- Props a welded floor beam sideways, so that a machine on top of it can't tip the beam over.
- Datum: the beam's vertical centre plane (x = 0) and the floor (z = 0).
- The beam's web has its face at x = 3 mm. Its sole plate is 10 mm thick and ends at x = 100 mm. The underside of its top flange is at z = 390 mm.
- Up to 5 kN of overhanging weight can act 390 mm out from the centre plane. Floor support must reach beyond that line.
- Keep within x = 500 mm, where a walkway begins.
- Indoor workshop floor, with weld spatter and grinding dust.
- 480 a year.

The support has to touch the floor outside x = 390 mm, so the stay's toe runs out to 430 mm.

A flat gusset of 10 mm S235 does this, laser cut and welded to web and sole. Its lower edge has a step: it runs over the 10 mm sole and drops to the floor at x = 101 mm. Without the step the toe would hang 10 mm in the air.

The plate uses the web's full height, up to the top flange at 390 mm. From there the outer edge slopes down to a toe 15 mm high, which leaves no sharp tip.

Square inner corners would foul the welds that join the beam's web to its sole and top flange. A fillet with 5 mm legs would hold the stay 5 mm off the web. Both corners are therefore snipped by 15 mm at 45°, which clears such a fillet by 7 mm. Between the snips, 350 mm of the inner edge lie against the web.

If the whole 5 kN stood on one toe, the moment at the sole's edge would be 5 kN × 330 mm = 1.65 kN·m. On a section 10 × 380 mm that is about 7 MPa. The highest stress lies 13 mm in from the toe's tip, where the plate is 30 mm high: about 44 MPa. Both are low, so the reach sets this shape, and strength doesn't.

The model, in CadQuery:

```python
"""Plinth stay, drawn flat: x runs out from the beam's centre plane, y is the height above the floor (the brief's z), and z is the plate's thickness."""

import cadquery as cq

PLINTH_H = 400
PLINTH_W = 200
PLINTH_T = 10
PLINTH_WEB = 6
SNIP = 15  # off both inner corners, to clear the welds of the beam's web to its sole and top flange

web, edge, top = PLINTH_WEB / 2, PLINTH_W / 2, PLINTH_H - PLINTH_T

result = (
    cq.Workplane("XY")
    .polyline([(web + SNIP, PLINTH_T), (edge + 1, PLINTH_T), (edge + 1, 0), (edge + 330, 0), (edge + 330, 15), (edge, top),
               (web + SNIP, top), (web, top - SNIP), (web, PLINTH_T + SNIP)])
    .close()
    .extrude(PLINTH_T)
)
```
